Bottom skin of a free-flooding underwater vehicle; 20 a year. x from the centreline, y aft from the nose, z up from the ground, in mm.

- Six aluminium frames, 16 thick, centred at y 239, 760, 1,166, 1,765, 2,172 and 2,420. Undersides at z 10.5; a 3 mm strap fills the gap under the first.
- Side plates 890 apart. Runners 20 wide stand inside them from y 470 aft and carry the vehicle.
- The nose skin ends at y 224.5; cover back to about y 2,475.
- Must pass: tubes 170 across at x ±334, y 361, and 200 at y 2,541; a drop weight 180 across at y 863; a sonar 140 across at y 2,069; arm feet and sockets at x ±105 to 195, y 247 to 450; trim weights 170 x 30 at x ±335, y 725.
- About 24 kg of foam is glued on top.
- Sea water, -10 to 45 °C; water must drain.

The sheet must close the bottom, yet grow more than the aluminium above it. I use 8 mm ASA, 887 mm wide and 2,251 mm long. A router cuts it out with a 6 mm cutter, in the same setting as its pockets; a laser would melt so thick an edge and give off hydrogen cyanide.

ASA outgrows the frame by about 0.0022 in 30 K, which is 4.8 mm between the first and last frames. So the front row of six shoulder screws sits in holes that measure 8.4 mm fore and aft, and fixes the sheet. The other five rows run in slots, from 2 mm of travel each way at the second frame to 5 mm at the last.

Only 2.5 mm lies between skin and ground. The 3.1 mm screw heads therefore sit in routed pockets 3 mm deep, which leaves 5 mm of sheet above them.

Drop weight and sonar get 5 mm of room for that growth. Crosswise the sheet grows too. At the outermost screws it moves 350 x 0.0022 = 0.77 mm each way, and a hole 8.4 mm wide would give their 8 mm shoulders only 0.2 mm: the sheet would bow when hot and drag on its screws when cold. So the holes and slots at x ±225 and ±350 are 10 mm wide across the hull, which gives 1 mm each way; the 13 mm heads still overlap their edges by 0.7 mm at the worst. At x ±70 the sheet moves only 0.15 mm, so the 8.4 mm width stays there and keeps it central. The front's edges move 0.98 mm and the bow tubes' mouths up to 0.92 mm, more than a gap of 0.5 mm would allow. The front is therefore 887 mm wide, with 1.5 mm free at each side, and the two bow mouths are 172 mm across, with 1 mm all round. Behind y 465 the sheet narrows to 847 mm to clear the runners. Eight 30 mm holes drain the hull.

CAD program (CadQuery, mm):

```python
"""Belly. Its screws' heads are sunk, so that the vehicle stands on its runners."""

import math
import cadquery as cq

LENGTH = 2990
HULL_W = 890
HALF_W = HULL_W / 2
SKIN_T = 8
SIDE_GAP, MOUTH_GAP = 1.5, 1  # room to grow crosswise, at the side plates and round the bow tubes
SEAM_Y = 225
DECK_END_Y = 2476
SKIN_GROWTH = 0.0022
GROWTH_ROOM = 5
RUNNER_Y = 470
BELLY_POCKET_W, BELLY_POCKET_R, BELLY_POCKET_DEPTH = 15, 7, 3  # for the screws' heads
BELLY_GUIDE_X, BELLY_SLOT_W = 70, 10  # the screws that keep the sheet central, and the width of the holes outboard of them
DRAIN_D, DRAIN_X, DRAIN_YS = 30, 130, (590, 1060, 1880, 2290)
FRAME_T = 16
NOSE_FRAME_Y, FORE_FRAME_Y, AFT_FRAME_Y, TRANSOM_Y = 231, 752, 2164, 2412  # fore faces
SADDLE_YS = (1158, 1757)
RAIL_W = 20
RAIL_Y = NOSE_FRAME_Y + FRAME_T
SHELF_REACH = 95
PAD_X = 150
PAD_SIDE = 90
PAD_WINDOW_L = 205
TRIM_L = 170
TRIM_W = 30
TRIM_X = 335
TRIM_Y = 725
TRIM_PLAY = 4
WEIGHT_D = 180
LOG_D = 140
BOW_X = 334
BOW_Y = 361
BOW_TUBE_D = 170
TUBE_D = 200
AFT_VERTICAL_Y = 2541
SLAB_GAP = 1.5
SLAB_X = HALF_W - RAIL_W - SLAB_GAP
SIDES = (1, -1)  # port, starboard
SHOULDER_D = 8
PIN_PLAY = 0.4


def rounded(width, length, radius):
    return cq.Sketch().rect(width, length).vertices().fillet(radius)


def window(sheet, x0, x1, y0, y1, radius):
    """Cuts a rounded window from each side of the sheet."""
    return (
        sheet.pushPoints([(side * (x0 + x1) / 2, (y0 + y1) / 2) for side in SIDES])
        .placeSketch(rounded(x1 - x0, y1 - y0, radius))
        .cutBlind(SKIN_T)
    )


SHELF_YS = (FORE_FRAME_Y + FRAME_T + SHELF_REACH, AFT_FRAME_Y - SHELF_REACH)  # they hold the drop weight and the sonar
FRAME_YS = (NOSE_FRAME_Y, FORE_FRAME_Y, *SADDLE_YS, AFT_FRAME_Y, TRANSOM_Y)


def skin_blank():
    """The sheet with its three tunnel mouths."""
    return (
        cq.Workplane("XY")
        .box(HULL_W - 2 * SIDE_GAP, DECK_END_Y - SEAM_Y, SKIN_T, centered=(True, False, False))
        .translate((0, SEAM_Y, 0))
        .pushPoints([(side * BOW_X, BOW_Y) for side in SIDES])
        .circle(BOW_TUBE_D / 2 + MOUTH_GAP)
        .cutBlind(SKIN_T)
        .pushPoints([(0, AFT_VERTICAL_Y)])
        .circle(TUBE_D / 2 + GROWTH_ROOM)
        .cutBlind(SKIN_T)
    )


belly = skin_blank()
for shelf_y, d in zip(SHELF_YS, (WEIGHT_D, LOG_D)):
    belly = belly.pushPoints([(0, shelf_y)]).circle(d / 2 + GROWTH_ROOM).cutBlind(SKIN_T)

belly = window(belly, PAD_X - PAD_SIDE / 2 - 2, PAD_X + PAD_SIDE / 2 + 2, RAIL_Y - 2, RAIL_Y + PAD_WINDOW_L, 3)  # an arm's pad, and its socket behind it
belly = window(belly, SLAB_X, HULL_W, RUNNER_Y - GROWTH_ROOM, LENGTH, 3)
belly = window(belly, TRIM_X - TRIM_L / 2 - TRIM_PLAY, HULL_W, TRIM_Y - TRIM_W / 2 - TRIM_PLAY, TRIM_Y + TRIM_W / 2 + TRIM_PLAY, 3)

belly = (
    belly.pushPoints([(side * DRAIN_X, y) for side in SIDES for y in DRAIN_YS])
    .circle(DRAIN_D / 2)
    .cutBlind(SKIN_T)
)

for frame_y in FRAME_YS:
    y = frame_y + FRAME_T / 2
    travel = math.ceil(SKIN_GROWTH * (frame_y - NOSE_FRAME_Y))
    guides = [(side * BELLY_GUIDE_X, y) for side in SIDES]
    outboard = [(side * x, y) for side in SIDES for x in (225, 350)]

    # corners of the shoulder's own radius leave it the full width right to the ends
    belly = (
        belly.pushPoints(outboard)
        .placeSketch(rounded(BELLY_SLOT_W, SHOULDER_D + PIN_PLAY + 2 * travel, SHOULDER_D / 2))
        .cutBlind(SKIN_T)
    )

    holes = belly.pushPoints(guides)
    if travel:
        holes = holes.slot2D(2 * travel + SHOULDER_D + PIN_PLAY, SHOULDER_D + PIN_PLAY, 90)
    else:
        holes = holes.circle((SHOULDER_D + PIN_PLAY) / 2)
    belly = holes.cutBlind(SKIN_T)

    belly = (
        belly.pushPoints(guides + outboard)
        .placeSketch(rounded(BELLY_POCKET_W, BELLY_POCKET_W + 2 * travel, BELLY_POCKET_R))
        .cutBlind(BELLY_POCKET_DEPTH)
    )

result = belly
```
